This part closes the top of the air cylinder that lifts a vacuum valve, holds the closing spring and ends the piston's stroke. From the cylinder's top face, which is 50 mm square with a 40 mm bore and M4 clearance holes on a 39 mm square, the piston's flat top rests 16.5 mm down and may rise 10 mm, at 50 mm/s; the spring stands on the piston, is 28 mm across, and must be 31.5 mm long with 155 N when the valve is shut and 21.5 mm with 300 N when it is open. Inside the spring, an M6 stud with the piston's nut on it stands 20 mm up from the middle of the piston's top. Air below the piston pushes with 640 N, the space above it stays at the pressure of the room, and 150 machines a year need one each.

The two lengths to get right are the stroke and the spring's. I mill the cap from 6061, 50 mm square and 20 mm high, to match the cylinder.

A round spigot reaches 16.5 - 10 = 6.5 mm into the bore, and its end stops the piston. It is 39.9 mm across, so it also centres the cap. At the stop the spring takes 300 N of the air's push, and the spigot's ring takes at most the other 340 N, less than 1 MPa.

A pocket 30 mm wide guides the 28 mm spring. It ends 31.5 - 16.5 = 15 mm above the cylinder's face, which sets the closing force, and leaves a 5 mm roof. With the valve open the piston's stud reaches 20 - 6.5 = 13.5 mm above that face, so it stays 1.5 mm short of the roof.

The piston drives out 1,257 x 50 = 63,000 mm³ of air a second. A 2.5 mm hole in the roof passes it at about 13 m/s; without it, trapped air would slow the valve. Four 4.5 mm holes take long M4 screws, which carry 640 / 4 = 160 N each.

The part in CadQuery (millimetres):

```python
"""Valve cap."""

import cadquery as cq

CLEARANCE = {3: 3.4, 4: 4.5, 5: 5.5, 6: 6.6}
VALVE_W = 50
VALVE_BOLTS = 39
VALVE_TOP = 35
VALVE_LIFT = 10
BONNET_T = 4
CYLINDER_D = 40
CYLINDER_H = 46
AIR_DRILL = 2.5
PISTON_Z = 58.5
PISTON_H = 10
VALVE_CAP_H, SPRING_POCKET, SPRING_ROOM = 20, 15, 30
CYLINDER_Z = VALVE_TOP + BONNET_T
VALVE_CAP_Z, SPRING_Z = CYLINDER_Z + CYLINDER_H, PISTON_Z + PISTON_H

stop = VALVE_CAP_Z - SPRING_Z - VALVE_LIFT  # the spigot ends the piston's stroke
cap = (
    cq.Workplane("XY")
    .box(VALVE_W, VALVE_W, VALVE_CAP_H, centered=(True, True, False))
    .edges("|Z")
    .fillet(3)
    .faces("<Z")
    .workplane()
    .circle((CYLINDER_D - 0.1) / 2)
    .extrude(stop)
    .faces("<Z")
    .edges()
    .chamfer(0.5)
    .faces("<Z")
    .workplane()
    .hole(SPRING_ROOM, stop + SPRING_POCKET)
    .faces(">Z")
    .workplane()
    .hole(AIR_DRILL)
    .faces(">Z")
    .workplane()
    .rarray(VALVE_BOLTS, VALVE_BOLTS, 2, 2)
    .hole(CLEARANCE[4])
)

result = cap
```
